A belt-drive shaft runs across the printer, just beyond the ends of two frame ledges. Each end of it needs a bearing support that hangs from its ledge: 12 pieces a year.

Datum: the shaft's axis at the bearing's middle; x away from the frame, y outwards, z up.

- The ledge's underside is at z = 47. It ends at x = -23 and covers y = -33 to 82.
- The bearing's seat, with its 10 mm spacer, is at z = 32. Its two M6 screws come from below at x = ±31.5.
- A belt cover has a lug against the plane y = -16, with 4.5 mm holes at x = 5 and 21, z = 39.5.
- On one side of the machine a pulley 45 mm across turns at y = 34, and a motor bracket begins at x = 44.5. Above z = 50 the bracket runs in over the support as far as x = -11, with a 7 mm radius in the inner corner.

The belts pull up to 450 N along x. The two sides of the machine are mirror images. Painted, indoors.

Between ledge and bearing seat there are 47 - 32 = 15 mm, so the part is a flat 15 mm plate that reaches out past the ledge's end. I mill it from 6061-T6, 127 x 100.

One design serves both sides. All main holes go straight through, so turning the plate over makes the other hand. The two M4 threads for the belt cover lie at mid-thickness and keep their height when it is turned.

Three M6 screws hold it to the ledge, at x = -70 and -35. The pull of 450 N acts 47 mm below the ledge, a moment of 21 N m. Tipping about the plate's inner edge, the most loaded screw takes about 350 N. Bending where the ledge ends is under 6 MPa over the full width.

The bearing's screws have threads right through the plate. The outer edge at x = 41 clears the motor bracket's upright edge by 3.5 mm. The closest place is the plate's top corner, which clears the bracket's 7 mm radius by 1.7 mm.

The model, in build123d:

```python
"""Bearing plate. Here z = 0 is its underside, 32 above the shaft's axis; x and y are as in the brief."""

from build123d import *

UP = (0, 0, 1)
REAR = (0, 1, 0)
PITCH = {3: 0.5, 4: 0.7, 5: 0.8, 6: 1, 8: 1.25, 10: 1.5, 12: 1.75, 16: 2}
CLEARANCE = {3: 3.4, 4: 4.5, 5: 5.5, 6: 6.6, 8: 9}


def grid(xs, ys, zs):
    """Every point that the given coordinates make; each is a number or several."""
    xs, ys, zs = ([v] if isinstance(v, (int, float)) else v for v in (xs, ys, zs))
    return [(x, y, z) for x in xs for y in ys for z in zs]


def both(half, middle=0):
    return (middle - half, middle + half)


ledge_z = 985
shaft_z = 938
pillow_h = 22
pillow_screw = 31.5
pillow_spacer_t = 10
bearing_plate_t = ledge_z - shaft_z - pillow_h - pillow_spacer_t
bearing_screws = [(-70, 7, 0), (-70, 64, 0), (-35, 64, 0)]
pulley_cover_screws = grid((5, 21), 8, ledge_z - shaft_z - bearing_plate_t / 2)


def block(xs, ys, zs, mode=Mode.ADD):
    with Locations(tuple(sum(v) / 2 for v in (xs, ys, zs))):
        Box(*(abs(v[1] - v[0]) for v in (xs, ys, zs)), mode=mode)


def facing(points, way):
    return [Plane(p, z_dir=way).location for p in points]


def bosses(points, way, d, length, mode=Mode.ADD):
    with Locations(*facing(points, way)):
        Cylinder(d / 2, length, align=(Align.CENTER, Align.CENTER, Align.MIN), mode=mode)


def holes(points, way, d, depth):
    bosses(points, way, d, depth, Mode.SUBTRACT)


def tapped(points, way, m, depth, pitch=None):
    """Blind threads, drilled two and a half pitches deeper."""
    pitch = pitch or PITCH[m]
    holes(points, way, m, depth)
    holes(points, way, round(m - pitch + 0.001, 1), depth + 2.5 * pitch)


with BuildPart() as plate:
    block((-86, 41), (-16, 84), (0, bearing_plate_t))
    holes(bearing_screws, UP, CLEARANCE[6], bearing_plate_t)
    holes(grid(both(pillow_screw), 0, 0), UP, 6, bearing_plate_t)
    tapped([(x, -16, bearing_plate_t / 2) for x, _, _ in pulley_cover_screws], REAR, 4, 10)

result = plate.part
```
